- Keeps one propeller of a 130 g toy quadcopter off walls, over the craft's outer corner. Two a craft, 100,000 a year.
- Datum, mm: rotor axis, ground z 0. Angles run clockwise from above, from straight out sideways (0°) to straight out fore or aft (90°).
- Mount: flat pod top at z 46.5, with a 10 mm hole on the axis. Beyond radius 10 the top slopes down to the pod's side, at radius 14. At radius 9.3 it has 2.12 mm holes, 4.2 deep, at −6° and 91°, and a pilot for a 1.7 x 6 screw at 42.5°.
- Propeller: tip radius 67.4. The blades sweep z 52 to 61, and z 54 to 57 at the tip.
- Wall push: 0.46 N inward. The blades must stay clear.
- Room: 97 outward from the axis, z up to 80.
- A parent changes it with a screwdriver.

Bumps ask for a part that bends and returns, so I choose PA6, moulded in a straight draw with a stepped parting.

A crescent foot, 3.3 mm high, sits on the pod. Two 2 mm pegs take side loads and one screw holds it down. From it, spokes of 2.9 x 2.5 mm run out at 14° and 71° below the blades, then turn up about 6 mm outside the tips.

They carry a rail at 75.8 mm radius, 2.5 mm wide and 2.8 mm high. The rail lies above the tips, so it touches first when the craft leans into a wall. With 0.46 N on one spoke it moves in about 0.46 × 16² × 62/(1,000 × 3.2) = 2.3 mm. The same push lifts the spoke under the tips by about 0.46 × 16 × 55²/(2 × 1,000 × 3.2) = 3.5 mm, of the 5.4 mm there, so the blades clear the spoke by just under 2 mm.

At the 90° end the rail loops down under the blades and joins the 71° spoke, which braces that end. The loop is the tightest place: its top is only 3.5 mm under the tips. It rises with the spoke, which bends mostly in the 30 mm between foot and joint. 18 mm beyond the joint that makes about 0.46 × 16 × 30 × (15 + 18)/(1,000 × 3.2) = 2.3 mm, and leaves 1.2 mm. Twist and the loop's own bending take some of this, so push the first mouldings inward at the 90° end with 0.46 N and turn the propeller by hand. If a blade touches, the loop must go 1 mm lower under the tips. The other end rises to a rounded knob, where the mould is also gated.

CAD program (CadQuery, mm):

```python
"""Guard B."""

import math
import cadquery as cq

DRAFT, FINE_DRAFT = 1.0, 0.7
GAP = 0.1                       # keeps the spokes' top just under the foot's
LARGE = (1.7, 6)
CLEAR = 0.2
POD_TOP = 46.5
RAIL_RADIUS, RAIL_Z, RAIL_WIDTH, RAIL_HEIGHT, KNOB = 75.8, 62.6, 2.5, 2.8, 3.7          # radius and z at the posts
SPOKE_ANGLES = (14, 71)
SPOKE_ROOT, SPOKE_KNEE, SPOKE_BEND, SPOKE_WIDTH, SPOKE_HEIGHT = (17.2, 45.1), (74.7, 47.5), 8, 2.9, 2.5
SPOKE_HEAD, GUSSET, ROOT_WIDTH, ROOT_LENGTH = (RAIL_RADIUS - 0.6, RAIL_Z + 0.9), 1.8, 3.6, 10.5
RAIL = [(-7.5, 76.4, 66.6, RAIL_HEIGHT), (2, 76.1, 64.7, RAIL_HEIGHT), (SPOKE_ANGLES[0], RAIL_RADIUS, RAIL_Z, RAIL_HEIGHT),
        *((angle, RAIL_RADIUS, 62.1, RAIL_HEIGHT) for angle in (25, 37, 49, 60)), (SPOKE_ANGLES[1], RAIL_RADIUS, RAIL_Z, RAIL_HEIGHT),
        (77, 76.7, 63.2, 2.9), (83.4, 77.7, 62.8, 3.2), (89.3, 77.7, 59.3, 4), (94.5, 75.7, 54.1, 4), (96.8, 71.8, 50.8, 3.4),
        (96.9, 66.3, 48.8, 3.1), (92.6, 58.1, 47.4, 2.9), (83.8, 48.2, 46.5, 2.5), (SPOKE_ANGLES[1], 40.6, 46, 2.1)]
FORK_ANGLE, FORK_BLENDS, FORK_WEB = 57, (6, 2), (45.4, 46.9)          # the web where the loop leaves its spoke
GUARD_TOP, GUARD_HUB, GUARD_PITCH, GUARD_PEG, PEG_LENGTH = 49.8, (6.6, 12.4), 9.3, 2, 4
GUARD_PEG_ANGLES, GUARD_SCREW_ANGLE, GUARD_SEAT = (-6, 91), sum(SPOKE_ANGLES) / 2, POD_TOP + 1.3


def tan(degrees):
    return math.tan(math.radians(degrees))


def polar(radius, degrees, z=0.0):
    return cq.Vector(radius * math.cos(math.radians(degrees)), radius * math.sin(math.radians(degrees)), z)


def row_at(rows, x):
    """The row at x, on curves that pass through the given rows and never overshoot them."""
    rates = [[(v - u) / (b[0] - a[0]) for u, v in zip(a, b)] for a, b in zip(rows, rows[1:])]
    slopes = [rates[0], *([2 * p * q / (p + q) if p * q > 0 else 0 for p, q in zip(a, b)] for a, b in zip(rates, rates[1:])), rates[-1]]
    k = min(max(sum(r[0] <= x for r in rows) - 1, 0), len(rows) - 2)
    h = rows[k + 1][0] - rows[k][0]
    t = (x - rows[k][0]) / h
    return [(1 + 2 * t) * (1 - t) ** 2 * a + t * (1 - t) ** 2 * h * p + t * t * (3 - 2 * t) * b + t * t * (t - 1) * h * q
            for a, b, p, q in zip(rows[k], rows[k + 1], slopes[k], slopes[k + 1])]


def spread(start, end, count):
    return [start + (end - start) * k / (count - 1) for k in range(count)]


def inset(points, depths):
    """An anticlockwise polygon with each side moved inward by its own depth."""
    sides = []
    for a, b, depth in zip(points, points[1:] + points[:1], depths):
        n = cq.Vector(a[1] - b[1], b[0] - a[0]).normalized()
        sides.append((n.x, n.y, n.x * a[0] + n.y * a[1] + depth))
    return [((c * e - f * b) / (a * e - d * b), (a * f - d * c) / (a * e - d * b)) for (a, b, c), (d, e, f) in zip(sides[-1:] + sides, sides)]


def outline(corners, radii=None, depth=0.0, closed=True):
    """A wire through the corners, each rounded by its radius less the depth."""
    corners, spans = [cq.Vector(c) for c in corners], []
    for a, b, c, r in zip(corners[-1:] + corners, corners, corners[1:] + corners[:1], radii or [0] * len(corners)):
        u, v = (a - b).normalized(), (c - b).normalized()
        half, r = u.getAngle(v) / 2, r and max(r - depth, 0.3)
        spans.append((b + u * (r / math.tan(half)), b + (u + v).normalized() * (r / math.sin(half) - r), b + v * (r / math.tan(half))) if r else (b,))
    edges = []
    for span, after in zip(spans, spans[1:] + spans[:1]):
        edges += [cq.Edge.makeThreePointArc(*span)] if len(span) > 1 else []
        edges.append(cq.Edge.makeLine(span[-1], after[0]))
    return cq.Wire.assembleEdges(edges if closed else edges[:-1])


def both_sides(half):
    """A symmetric outline from its half at x > 0."""
    return half + [(-x, y) for x, y in reversed(half) if x]


def post(at, d, z0, z1, draft=DRAFT):
    """A round post or pin, d across at z0 and tapering toward z1."""
    base, way, length = cq.Vector(at.x, at.y, z0), cq.Vector(0, 0, z1 - z0), abs(z1 - z0)
    return cq.Solid.makeCone(d / 2, d / 2 - length * tan(draft), length, base, way) if draft else cq.Solid.makeCylinder(d / 2, length, base, way)


def pad(points, z0, z1, draft=DRAFT, radius=0.0):
    """An anticlockwise outline at z0, tapering toward z1."""
    lean = abs(z1 - z0) * tan(draft)
    return cq.Solid.makeLoft([outline([(*p, z) for p in inset(points, [d] * len(points))], [radius] * len(points), d) for z, d in ((z0, 0), (z1, lean))], True)


def across(profile, x, radii=None):
    """A (y, z) profile drawn out between two values of x."""
    return cq.Solid.extrudeLinear(outline([(x[0], y, z) for y, z in profile], radii), [], cq.Vector(x[1] - x[0], 0, 0))


def bar_section(at, heading, width, height):
    """A guard's bar: flat on top, well rounded below."""
    plane = cq.Plane(origin=at, xDir=cq.Vector(0, 0, 1).cross(heading), normal=heading)
    section = outline([(-width / 2 + 0.06, -height / 2), (width / 2 - 0.06, -height / 2), (width / 2, height / 2), (-width / 2, height / 2)], [0.95, 0.95, 0.5, 0.5])
    return section.moved(cq.Location(plane))


def rail_path():
    """The rail's centre line from its free end round the loop to the fork: points, headings and bar heights."""
    points = [polar(r, a, z) for a, r, z, _ in RAIL]
    line = cq.Edge.makeSpline(points)
    runs = [sum((q - p).Length for p, q in zip(points[:k], points[1:k + 1])) for k in range(len(points))]
    heights = [(run / runs[-1], row[3]) for run, row in zip(runs, RAIL)]
    return [(line.positionAt(t), line.tangentAt(t), row_at(heights, t)[1]) for t in spread(0, 1, 56)]


def spoke_paths():
    """A spoke's centre line along x, from the hub over the pod's shoulder and up into the rail, and the part of it in the root."""
    level = GUARD_TOP - SPOKE_HEIGHT / 2 - GAP
    line = [(x, 0, z) for x, z in ((GUARD_HUB[1] - 1.5, level), (14.8, level), SPOKE_ROOT, SPOKE_KNEE, SPOKE_HEAD)]
    path = outline(line, [0, 1.7, 1.7, SPOKE_BEND, 0], closed=False)
    start, end = path.positionAt(0.005), path.positionAt(ROOT_LENGTH / path.Length())
    return path, outline([start, *line[1:3], end], [0, 1.7, 1.7, 0], closed=False)


def fork_web():
    """The blends in both corners of the fork, with the spoke along x."""
    way, (low, high), edge, half = polar(1, FORK_ANGLE), FORK_WEB, SPOKE_WIDTH / 2 - 0.25, RAIL_WIDTH / 2 - 0.25
    inner, outer = (cq.Vector(RAIL[-1][1] + edge / tan(FORK_ANGLE) + side * half / way.y, edge) for side in (-1, 1))
    corners = [(inner.x - 4, 0), (outer.x + 4.5, 0), (outer.x + 4.5, edge), outer, outer + way * 4.2, inner + way * 4.2, inner, (inner.x - 4, edge)]
    base = outline([cq.Vector(c) + cq.Vector(0, 0, low) for c in corners], [0, 0, 0, FORK_BLENDS[1], 0, 0, FORK_BLENDS[0], 0])
    return cq.Solid.extrudeLinear(base, [], cq.Vector(0, 0, high - low))


def turned(shape, angle):
    """The shape turned about the z axis."""
    return shape.moved(cq.Location(cq.Vector(0, 0, 0), cq.Vector(0, 0, 1), angle))


def group(shapes):
    return cq.Workplane("XY").newObject(shapes)


def make_guard_a():
    """Rear left and front right."""
    inner, outer = GUARD_HUB
    start, end = SPOKE_ANGLES[0] - 11, SPOKE_ANGLES[1] + 11
    crescent = [*(polar(outer, a) for a in spread(start, end, 5)), *(polar(inner, a) for a in spread(end + 8, start - 8, 5))]
    spoke, root = (cq.Solid.sweep(bar_section(path.positionAt(0), path.tangentAt(0), width, height), [], path) for path, width, height in
                   zip(spoke_paths(), (SPOKE_WIDTH, ROOT_WIDTH), (SPOKE_HEIGHT, SPOKE_HEIGHT + GAP)))
    angle, radius, z, _ = RAIL[0]
    screw, under, half = polar(GUARD_PITCH, GUARD_SCREW_ANGLE), RAIL_Z - RAIL_HEIGHT / 2 + 0.1, SPOKE_WIDTH / 2 - 0.15
    flare = both_sides([(half, under - GUSSET - 0.2), (half + 0.05, under), (half + GUSSET + 0.3, under + 0.45), (half + GUSSET + 0.3, under + 1.2)])
    gusset = across(flare, (RAIL_RADIUS - 0.85, RAIL_RADIUS + 0.45), [0, GUSSET, 0, 0, 0, 0, GUSSET, 0])
    return (
        cq.Workplane(obj=pad([(p.x, p.y) for p in crescent], GUARD_TOP, POD_TOP, DRAFT, 1))
        .union(group([post(polar(GUARD_PITCH, a), 4.4, GUARD_TOP, POD_TOP) for a in GUARD_PEG_ANGLES]))
        .union(group([post(polar(GUARD_PITCH, a), GUARD_PEG, POD_TOP, POD_TOP - PEG_LENGTH, FINE_DRAFT) for a in GUARD_PEG_ANGLES]))
        .union(group([turned(shape, a) for a in SPOKE_ANGLES for shape in (spoke, root, gusset)]))
        .union(group([cq.Solid.makeLoft([bar_section(at, heading, RAIL_WIDTH, height) for at, heading, height in rail_path()])]))
        .union(group([turned(fork_web(), SPOKE_ANGLES[1])]))
        .union(group([post(polar(radius, angle), KNOB, z + 1.5, z - 1.6)]))          # the knob on the free end
        .cut(group([post(screw, 3.5, GUARD_TOP + 1, GUARD_SEAT, 0), post(screw, LARGE[0] + CLEAR, GUARD_TOP, POD_TOP - 1, 0)]))
    )


def make_guard_b():
    """Front left and rear right."""
    return make_guard_a().mirror("YZ")


result = make_guard_b()
```
